The flat top of a sheet-metal hood over a 37 °C measuring chamber needs a cover that holds heat in and shuts out light round an optical boss, 14 x 78 mm, which rises through a 15 x 88 mm hole; a 4.2 mm radius at the foot of its two ends makes it 1 mm longer at each end where it passes the hood's top face. With the boss's centre as datum and x along the hood (x/y, mm), the heads of the hood's end screws begin at x −216 and 148, and 5 mm side insulation, level with the top, has its outer faces at y −91.7 and 114.7. Screw heads of 5.6 mm at 0/±60 must stay reachable, an 8 mm wire collar sits at −171/79 and a 10 mm probe flange at 74/0, and set screws in the boss begin 9.5 mm above the hood; 1,500 are needed each year.

Heat and light are both stopped by a soft sheet that lies close to the hood, so this is a flat piece of self-adhesive foam, cut in one stroke on a steel-rule die. It needs no fasteners and bears no load.

The slot for the boss is 13.5 mm wide against the boss's 14, so the foam, if centred, is squeezed by 0.25 mm along each long side and leaves no slit for light. At the ends it has 0.5 mm of play against the boss's straight part, but the rounded foot stands out 1 mm at the hood's face. The foam's lower edge, if centred, is therefore squeezed by 0.5 mm there, and closes the gap that the hood's hole leaves.

As drawn, that is too little to keep light out surely. The sheet is stuck to the hood before the hood goes over the boss, and the hood can shift by 0.2 mm in its screw holes. This leaves 0.05 mm across the boss and 0.3 mm along it for errors in cutting and sticking, which handwork can't hold. The slot must become 12 x 77 mm: the squeeze is then 1 mm along each long side and 1.5 mm at the rounded foot, which leaves at least 0.8 mm for those errors.

The sheet is 362 mm long, which stops it about 1 mm short of the end screws' heads. It is 206.4 mm wide, so it also covers the top edges of the side insulation and closes those joints.

Four round holes are all 12 mm: 1 mm clear round the probe's flange, and room for a screwdriver at the two screws. At 5 mm thick, the foam stays 4.5 mm below the boss's set screws.

The model, in build123d:

```python
"""Jacket top. The boss's centre lies at x = 258, y = 0; the glued face is z = 0."""

from build123d import *

SHEET = 1.52
THICK_SHEET = 3.04
PLATE_T = 8
CHAMBER_Y = (-85, 108)
END_X = 35
DOORWAY_X = 405
JACKET_T = 5
BELT_Y = 88
PULLEY_D = 12.2
BELT_T = 1.4
PROBES = [(332, 0), (383, 0)]
READ_X = 258
BAR_W = 14
BOSS_L = 78
BAR_SCREWS = (-60, 60)
PARK_X = 332
ARM = -163
CLAMP_X = -119
BELT_BACK = BELT_Y - PULLEY_D / 2 - BELT_T
ARM_Y = BELT_BACK - THICK_SHEET
IN = END_X + PLATE_T - PARK_X - ARM
HOME = (PARK_X + CLAMP_X + IN, ARM_Y + THICK_SHEET / 2)
SUB = Mode.SUBTRACT


def span(x0, x1, y0, y1, r=0, mode=Mode.ADD):
    """A rectangle between its sides, in the sketch at hand."""
    with Locations(((x0 + x1) / 2, (y0 + y1) / 2)):
        RectangleRounded(x1 - x0, y1 - y0, r, mode=mode) if r else Rectangle(x1 - x0, y1 - y0, mode=mode)


def rounds(places, d, mode=SUB):
    with Locations(*places):
        Circle(d / 2, mode=mode)


HOOD_Y = (CHAMBER_Y[0] - 0.2 - SHEET, CHAMBER_Y[1] + 0.2 + SHEET)

with BuildPart() as jacket:
    with BuildSketch():
        span(END_X + PLATE_T, DOORWAY_X, HOOD_Y[0] - JACKET_T, HOOD_Y[1] + JACKET_T)
        with Locations((READ_X, 0)):
            RectangleRounded(BAR_W - 0.5, BOSS_L + 1, 0.5, mode=SUB)
        rounds([*[(READ_X, y) for y in BAR_SCREWS], HOME, PROBES[0]], 12)
    extrude(amount=JACKET_T)

result = jacket.part
```
